Please design the guide on which the sliding chip covers of a boring mill run. Each cover is a sheet steel box of about 10 kg, and two guides carry its inner end along the table's ways at up to 3.2 m/min.

The datum is the upper outer edge of a way. The way is 50 thick there and overhangs the casting below by 30. Partway along, it passes a joint to a separate rail, where a small step is possible.

The guide sits in the cover's back panel, a 2 mm sheet that stands across the way. Its notch is open toward the way and runs from the datum 20 outward, from 56 below to 4 above. The lowest cover's roof is 14 above.

The guides are also the buffers between closing covers, which may stand at most 15 apart. Expect chips and little oil. Yearly need: 480.

A whole 10 kg box puts only 49 N on each of its two guides, so wear matters more than strength. Acetal slides on the ways with little oil and doesn't score them. At 480 a year it is milled from plate, which needs no mould.

The guide is a C round the way's edge. Its upper jaw rests on the way; there is 1 mm of play beside and beneath, so a slightly uneven way doesn't jam it. The jaws reach 25 mm inward, 5 short of the casting. Chamfers of 2 mm on both faces lift the guide over the joint.

A slot 1.95 mm wide, cut round three sides of the neck, grips the 2 mm panel. The guide is pushed in from the way's side, and the way then shuts it in, so it needs no screw.

It is 14 mm thick, under the 15 allowed, so plastic meets plastic when the covers close.

CAD program (FreeCAD, mm):

```python
"""Cover guide. It is pushed into a notch of a back panel, where the way on whose edge it slides shuts it in; the origin is that edge."""

import FreeCAD as App
import Part
from FreeCAD import Vector

PY = Vector(0, 1, 0)
SIDES = (-1, 1)
PLAY = 0.05  # the slot is so much narrower than the panel, and grips it
XWAY_Z = (670, 720)
COVER_T = 2


def both(half):
    return (-half, half)


def about(middle, width):
    return (middle - width / 2, middle + width / 2)


def length(span):
    return span[1] - span[0]


def inset(span, by):
    return (span[0] + by, span[1] - by)


def block(x, y, z, radius=0):
    """A box over three spans, its edges along x rounded if a radius is given."""
    solid = Part.makeBox(length(x), length(y), length(z), Vector(x[0], y[0], z[0]))
    if radius:
        solid = solid.makeFillet(radius, [e for e in solid.Edges if e.BoundBox.XLength > length(x) / 2])
    return solid


def run_y(points, span):
    """A section drawn in (x, z), run along y."""
    corners = [Vector(x, span[0], z) for x, z in points]
    return Part.Face(Part.makePolygon(corners + corners[:1])).extrude(PY * length(span))


GUIDE_T, GUIDE_NECK = 14, (20, (-56, 4))  # the guides are also the buffers of the closing boxes; reach and height of the neck in the panel
GUIDE_PLAY, GUIDE_LEAD_IN = 1, 2  # beside and under the way, and the chamfers that lift a guide over the joint to the separate rail

thick, slot, (reach, (low, high)) = about(0, GUIDE_T), about(0, COVER_T - PLAY), GUIDE_NECK
jaws = (-length(XWAY_Z) - GUIDE_PLAY, 0)
mouth = [*((GUIDE_T / 2 - GUIDE_LEAD_IN, z) for z in jaws), *((GUIDE_T / 2, z) for z in inset(jaws, -GUIDE_LEAD_IN)[::-1])]

guide = block(thick, (-25, 28), inset(GUIDE_NECK[1], -6))
guide = guide.cut(block(thick, (-25, GUIDE_PLAY), jaws))
guide = guide.cut(block(thick, (GUIDE_PLAY - 5.6, GUIDE_PLAY), inset(jaws, -2.8), 2.7))  # with corner reliefs
for s in SIDES:
    guide = guide.cut(run_y([(s * x, z) for x, z in mouth], (-25, GUIDE_PLAY - 3)))

# round the neck
guide = guide.cut(block(slot, both(30), (high, high + 7)))
guide = guide.cut(block(slot, both(30), (low - 7, low)))
guide = guide.cut(block(slot, (reach, 30), (low - 7, high + 7)))

result = guide.removeSplitter()
Part.show(result)
```
